Background: between elbow and shoulder tube, a robot's right arm is an open metal channel. It needs a cover that looks like part of the arm. Heights are above the elbow axis; other sizes are from the arm's centreline.

Requirements:
- The channel is 36 mm wide. Its back is a flat rail whose inside face lies 39 toward the torso, and its two cheeks taper outward from there.
- Two M3 screws come through the rail at heights 48 and 61, on its centreline.
- A round collar, 78 across, starts at height 69.
- The elbow drive, 74 across, turns nothing here but fills the space round the elbow axis. Its two plugs reach 43 from that axis, 46 at their outer corners, upward and backward, and begin 30.5 outward of the centreline.
- With the elbow folded to 130°, the forearm leaves about 24 mm ahead of the centreline at height 36, 24.5 at height 55, and 40 at the top.
- The cover goes on from the outer side. 20 a year, indoors.

This cover carries nothing, but it has to blend a round collar into a hollow at the elbow. Sintered PA12 gives that shape without a mould; the wall is 1.6 mm.

The top ends at 68.7, just under the collar, and is nearly round at 39 mm radius behind and outside. Toward the elbow the front draws back from 35 to about 16 mm at height 36, where the cut for the drive ends it. That keeps it out of the folded forearm's way, by just under 1 mm at the tightest place, near height 55. A 39 mm radius round the elbow axis clears the drive by 2 mm. Up to height 46 the outer side stays within 30 mm, which clears the drive's plugs by 0.5 mm. They would stop the cover on its way in, so it goes on before the drive.

The torso side is open over a width of 36.8, so the shell slides over the cheeks with 0.4 mm a side. A notch at the top lets the cheeks' outer ends through.

Two 8 mm posts run from the outer wall between the cheeks to the rail. Their ends are bored 4 mm for M3 inserts, so the screws pull the shell straight onto the metal.

CAD program (FreeCAD, mm):

```python
"""Right upper arm shell."""

import FreeCAD as App
import Part
from FreeCAD import Vector
from math import cos, pi, sin

RING_R = 38
ELBOW_FACE = 39  # the elbow drive's mounting face, inward of the arm's axis
TUBE_END = 73
COLLAR_T = 4
RAIL_W = 36
UPPER_SHELL_SCREWS = (48, 61)
UPPER_ARM_ROWS = [(14, -35, 6, -30, 38.8, 3.2), (31, -35, 13.5, -30, 38.8, 3.2), (46, -35.5, 20, -30, 38.8, 3), (58, -37, 25.5, -35, 38.8, 2.5), (68.7, -39, 35, -39, 38.8, 2.1)]
ARM_SHELL_WALL = 1.6


def loop_through(points, z):
    curve = Part.BSplineCurve()
    curve.interpolate(
        Points=[Vector(x, y, z) for x, y in points],
        PeriodicFlag=True,
        Parameters=[float(j) for j in range(len(points) + 1)],
    )
    return Part.Wire([curve.toShape()])


def arm_body(rows, wall=0):
    """A skin along z; y looks toward the torso."""
    sections = []
    for k, (z, x0, x1, y0, y1, n) in enumerate(rows):
        bulge = [[abs(v) ** (2 / n) * (1 if v > 0 else -1) for v in (round(cos(j * pi / 10), 9), round(sin(j * pi / 10), 9))] for j in range(20)]
        points = [((x0 + x1) / 2 + ((x1 - x0) / 2 - wall) * u, (y0 + y1) / 2 + ((y1 - y0) / 2 - wall) * v) for u, v in bulge]
        sections.append(loop_through(points, z + (k == len(rows) - 1 and wall) - (k == 0 and wall)))
    return Part.makeLoft(sections, True, False, False, 8)


def elbow_room():
    return Part.makeCylinder(RING_R + 1, 160, Vector(0, 80, 0), Vector(0, -1, 0))


def rail_cylinders(radius, length):
    """One cylinder per screw, from the rail's face outward along -y."""
    return [Part.makeCylinder(radius, length, Vector(0, ELBOW_FACE, z), Vector(0, -1, 0)) for z in UPPER_SHELL_SCREWS]


def make_right_upper_arm_shell():
    """It goes on from outside, over the cheeks; two posts reach between them to the rail."""
    gap = RAIL_W / 2 + 0.4

    # the cavity and the opening toward the rail, with the posts left standing
    room = arm_body(UPPER_ARM_ROWS, ARM_SHELL_WALL)
    room = room.fuse(Part.makeBox(2 * gap, 40, TUBE_END, Vector(-gap, 10, 0)))
    for post in rail_cylinders(4, 2 * ELBOW_FACE):
        room = room.cut(post)

    # stock inside the opening, so that the posts reach the rail's face
    stock = Part.makeBox(34, 25, 67, Vector(-17, 20, 5))
    shell = arm_body(UPPER_ARM_ROWS).fuse(stock).cut(room)

    # the collar's slot ends where the posts' full round begins
    shell = shell.cut(Part.makeBox(2 * gap, 59, 6, Vector(-gap, -50, TUBE_END - COLLAR_T - 5)))
    shell = shell.cut(elbow_room())
    for hole in rail_cylinders(2, 6.5):
        shell = shell.cut(hole)
    return shell


result = make_right_upper_arm_shell()
Part.show(result)
```
